Job: the sill strip along the foot of a cabinet's long side. It closes the skin below a lift-off side panel and carries that panel, about 14 kg.

Datum: the skin's outer face, the middle of the side, and the floor.
- Visible height: from 125 to 150. The panel stands on the strip at 150.
- The panel's lower flange has two 6 mm holes, 500 either side of the middle and 10 behind the outer face. The strip must locate it there and let it lift off.
- The frame's face is 22 behind the outer face. It has M5 threads at height 168, 220 and 660 either side of the middle.
- Corner covers end 762 either side of the middle. Their 1.5 mm lips run 28 further inward along the frame.

No screw may show with the panel on. We need 400 a year, for a workshop floor that gets wet and kicked.

One strip of 1.5 mm DC01 does it with two bends: a 25 mm face, a shelf 20.5 mm deep at height 150, and a 28 mm lip standing up against the frame. The panel rests on the shelf and hides the lip, so the four screws through the lip's 5.5 mm holes are out of sight.

The shelf has two 4 mm holes for press-in studs. They enter the panel's 6 mm holes with enough play for it to be tilted off.

The strip is 1,523 mm long and leaves 0.5 mm to each corner cover. The covers' lips reach to 734 mm from the middle, so I cut the strip's lip and the rear of its shelf back to 732 at both ends. Everything then lies flat on the frame. The blank is laser cut with all its holes, bent, and powder coated against water and knocks. The two stud holes are masked for this, since a coat of 0.08 mm would narrow them to 3.84 mm and keep the studs out.

The part in CadQuery (millimetres):

```python
"""Bottom band. X starts at the cabinet's middle, so the skin's outer face is at X = 425; Y starts at the middle of the side, and Z at the floor."""

import cadquery as cq

WIDTH = 850
LENGTH = 1700
SKIRT = 125
TABLE_TOP = 940
CORNER_LEGS = (48, 88)
SKIN, SKIN_DEPTH = 1.5, 22  # the panels' sheet; their faces in front of the frame
SILL = 150
LIP, LIP_SCREW = 28, 18  # the bands' and covers' hidden lips, and their screws from the fold
CLEAR = {3: 3.4, 4: 4.5, 5: 5.5, 6: 6.6, 8: 9, 10: 11, 12: 13.5, 16: 17.5}

SIDE_X = WIDTH / 2
END_Y = LENGTH / 2
FRAME_X = SIDE_X - SKIN_DEPTH
COVER_Y = END_Y - CORNER_LEGS[1]
BAND_SCREWS = (-660, -220, 220, 660)
STUDS = (-500, 500)

INSIDE, OUTSIDE = SKIN, 2 * SKIN  # bend radii

band = (
    cq.Workplane("XZ")
    .moveTo(SIDE_X, SKIRT)
    .lineTo(SIDE_X, SILL - OUTSIDE)
    .tangentArcPoint((-OUTSIDE, OUTSIDE))
    .lineTo(FRAME_X + SKIN + INSIDE, SILL)
    .tangentArcPoint((-INSIDE, INSIDE))
    .lineTo(FRAME_X + SKIN, SILL + LIP)
    .lineTo(FRAME_X, SILL + LIP)
    .lineTo(FRAME_X, SILL - SKIN + OUTSIDE)
    .tangentArcPoint((OUTSIDE, -OUTSIDE))
    .lineTo(SIDE_X - SKIN - INSIDE, SILL - SKIN)
    .tangentArcPoint((INSIDE, -INSIDE))
    .lineTo(SIDE_X - SKIN, SKIRT)
    .close()
    .extrude(COVER_Y - 0.5, both=True)
)

# clears the corner covers' lips
notch_y = COVER_Y - LIP - 2
notch = (
    cq.Workplane("XY")
    .box(FRAME_X + 5, END_Y - notch_y, TABLE_TOP, centered=False)
    .translate((0, notch_y, 0))
)
band = band.cut(notch).cut(notch.mirror("XZ"))

screw_holes = (
    cq.Workplane("YZ", origin=(FRAME_X, 0, 0))
    .pushPoints([(y, SILL + LIP_SCREW) for y in BAND_SCREWS])
    .circle(CLEAR[5] / 2)
    .extrude(SKIN)
)
stud_holes = (
    cq.Workplane("XY", origin=(0, 0, SILL - SKIN))
    .pushPoints([(SIDE_X - 10, y) for y in STUDS])
    .circle(4 / 2)
    .extrude(SKIN)
)

result = band.cut(screw_holes).cut(stud_holes)
```
